This gear carries one side of a 12 g drone camera and tilts it ±90°. It hangs under a frame plate; take the plate's underside as height 0, down negative.

A ball bearing in the plate holds it: bore 8, inner ring 9 across, 3.5 high, lower face at −0.5. The driving gear is 21.85 mm away, with 19 teeth of module 1.15, 20°, 23.8 over the tips, from −4.5 to −2.0. The camera's flat side lies at −5.4 and is 19 mm square, with an M2 hole 2.5 deep on the axis. An M2 × 6 screw with a 4.5 × 0.3 washer comes from above, through a 5 mm hole in the plate.

The servo can stall at 0.177 N m, and the camera must not slip then; allow 180 N in the screw. A knock puts 12 N sideways on the camera's side. Expect 60 °C in a parked car. Quantity: 300 a year.

Holding the camera against stall decides the lower face. A 12.5 mm boss ends in 18 short knurls, 0.4 mm high, and only these touch the camera. At a mean radius of 5.5 mm and a friction of 0.25, 180 N holds 250 N mm against 177. Creep will take some of that, so it needs a test.

The teeth are 3.2 mm wide and overlap the driving gear by 2.2 mm. The gear's top stays 1 mm under the plate, and a 9 mm shoulder touches only the bearing's inner ring. Eight ribs on the journal crush by 0.1 mm in the bore, so it fits as printed.

A 5 mm well down the journal passes the washer. It stops 3.6 mm above the camera, which leaves 6 − 0.3 − 3.6 = 2.1 mm of thread in the 2.5 mm hole.

It is filament printed in PETG, which stands 60 °C, knurl down and journal up, with support under the boss and teeth. The screw hole is then cleared with a drill.

CAD program (CadQuery, mm):

```python
"""Driven gear. The top face of the teeth is z = 0, which is height -1 in the brief, 1 mm under the frame plate."""

from math import acos, cos, degrees, hypot, pi, radians, sin, tan
import cadquery as cq

IDLER_T = 6.5
GAP = 30
PLATE_Z = IDLER_T + GAP
LEAD_IN = 0.3
RIB_D, RIB_TIP = 1.2, 0.8
CRUSH = 0.1  # on each rib
RIB_ROOM = 0.2  # between the ribs
BEARING_BORE = 8
BEARING_W = 3.5
RING_D = 9
SEAT_DEPTH = 3
PIVOT_RIBS = 8
PIVOT_GAP = 1
FLOAT = 0.8  # how far the pivot on the camera's other side can slide toward this gear
ACCESS_D = 5  # passes the camera's M2 screw with its washer
M2_CLEAR = 2.2
CAMERA_W = 19
CAMERA_PLAY = FLOAT / 2
DISC_T = 4.2
DISC_TOP = IDLER_T + PIVOT_GAP + DISC_T
CAMERA_TOP = DISC_TOP + CAMERA_W + CAMERA_PLAY
CAMERA_GRIP = 3.6  # under the washer, which leaves 2.1 of thread in the camera
CAMERA_SEAT_D, KNURLS, KNURL_L, KNURL_W, KNURL_H = 12.5, 18, 1.5, 0.9, 0.4
PRESSURE_ANGLE = 20
ADDENDUM, DEDENDUM = 0.9, 1.15  # stub teeth, in modules
MODULE = 1.15
TEETH = 19  # on each gear
BACKLASH = 0.25
ROOT_FILLET = 0.3
TIP_D = 23.8  # of both gears; the contact ratio is 1.34
DRIVEN_W = 3.2
DRIVEN_TOP = PLATE_Z - PIVOT_GAP
DRIVEN_BODY = DRIVEN_TOP - CAMERA_TOP


def polar(r, angle):
    return r * cos(radians(angle)), r * sin(radians(angle))


def involute_gear(module, teeth, backlash):
    """The outline of a spur gear with a tooth on +x. Each gear of a pair gives half of the backlash."""
    alpha = radians(PRESSURE_ANGLE)
    pitch = module * teeth / 2
    base = pitch * cos(alpha)
    root = pitch - module * DEDENDUM
    tip = pitch + module * ADDENDUM
    thickness = module * pi / 2 - backlash / 2

    def half(r):
        roll = acos(min(base / r, 1))
        return degrees(thickness / 2 / pitch + tan(alpha) - alpha - tan(roll) + roll)

    middle = (base + tip) / 2
    step = 360 / teeth
    outline = cq.Workplane("XY").moveTo(*polar(root, -half(root)))
    for k in range(teeth):
        a = k * step
        outline = (
            outline.lineTo(*polar(base, a - half(base)))
            .threePointArc(polar(middle, a - half(middle)), polar(tip, a - half(tip)))
            .threePointArc(polar(tip, a), polar(tip, a + half(tip)))
            .threePointArc(polar(middle, a + half(middle)), polar(base, a + half(base)))
            .lineTo(*polar(root, a + half(root)))
            .threePointArc(polar(root, a + step / 2), polar(root, a + step - half(root)))
        )
    return outline.close()


def open_gear(width):
    """The teeth of the two printed gears, with their roots rounded."""
    root = MODULE * (TEETH / 2 - DEDENDUM)
    return (
        involute_gear(MODULE, TEETH, BACKLASH)
        .extrude(-width)
        .edges("|Z")
        .filter(lambda e: hypot(e.Center().x, e.Center().y) < root + 0.1)
        .fillet(ROOT_FILLET)
        .intersect(cq.Workplane("XY").circle(TIP_D / 2).extrude(-width))
    )


def crush_rib(length):
    """A crush rib that runs along z, and ends in a lead-in."""
    return (
        cq.Workplane("XZ")
        .polyline([(0, 0), (RIB_D / 2, 0), (RIB_D / 2, length - RIB_TIP), (RIB_D / 8, length), (0, length)])
        .close()
        .revolve(360, (0, 0), (0, 1))
    )


def journal(shoulder):
    """A shoulder that touches only the inner ring, and the ribbed journal that is pressed into it."""
    core = (
        cq.Workplane("XY")
        .circle(BEARING_BORE / 2 - RIB_ROOM)
        .extrude(shoulder + BEARING_W)
        .faces(">Z")
        .edges()
        .chamfer(LEAD_IN)
    )
    rib = crush_rib(BEARING_W - LEAD_IN).val()
    rib_r = (BEARING_BORE - RIB_D) / 2 + CRUSH
    ribs = (
        cq.Workplane("XY", origin=(0, 0, shoulder))
        .polarArray(rib_r, 0, 360, PIVOT_RIBS)
        .eachpoint(lambda loc: rib.moved(loc))
    )
    return cq.Workplane("XY").circle(RING_D / 2).extrude(shoulder).union(core).union(ribs)


# Only the knurl on the rim of this boss touches the camera
boss = cq.Workplane("XY").circle(CAMERA_SEAT_D / 2).extrude(-(DRIVEN_BODY - KNURL_H))
knurl = (
    cq.Workplane("XY", origin=(0, 0, -DRIVEN_BODY))
    .polarArray(CAMERA_SEAT_D / 2, 0, 360, KNURLS)
    .rect(2 * KNURL_L, KNURL_W)
    .extrude(KNURL_H)
    .intersect(cq.Workplane("XY").circle(CAMERA_SEAT_D / 2).extrude(-DRIVEN_BODY))
)

journal_top = PIVOT_GAP + SEAT_DEPTH
gear = (
    open_gear(DRIVEN_W)
    .union(boss)
    .union(knurl)
    .union(journal(journal_top - BEARING_W))
)

# The camera screw's hole, and the well in which its washer sits
result = (
    gear.faces(">Z")
    .workplane(origin=(0, 0, journal_top))
    .cboreHole(M2_CLEAR, ACCESS_D, journal_top + DRIVEN_BODY - CAMERA_GRIP)
)
```
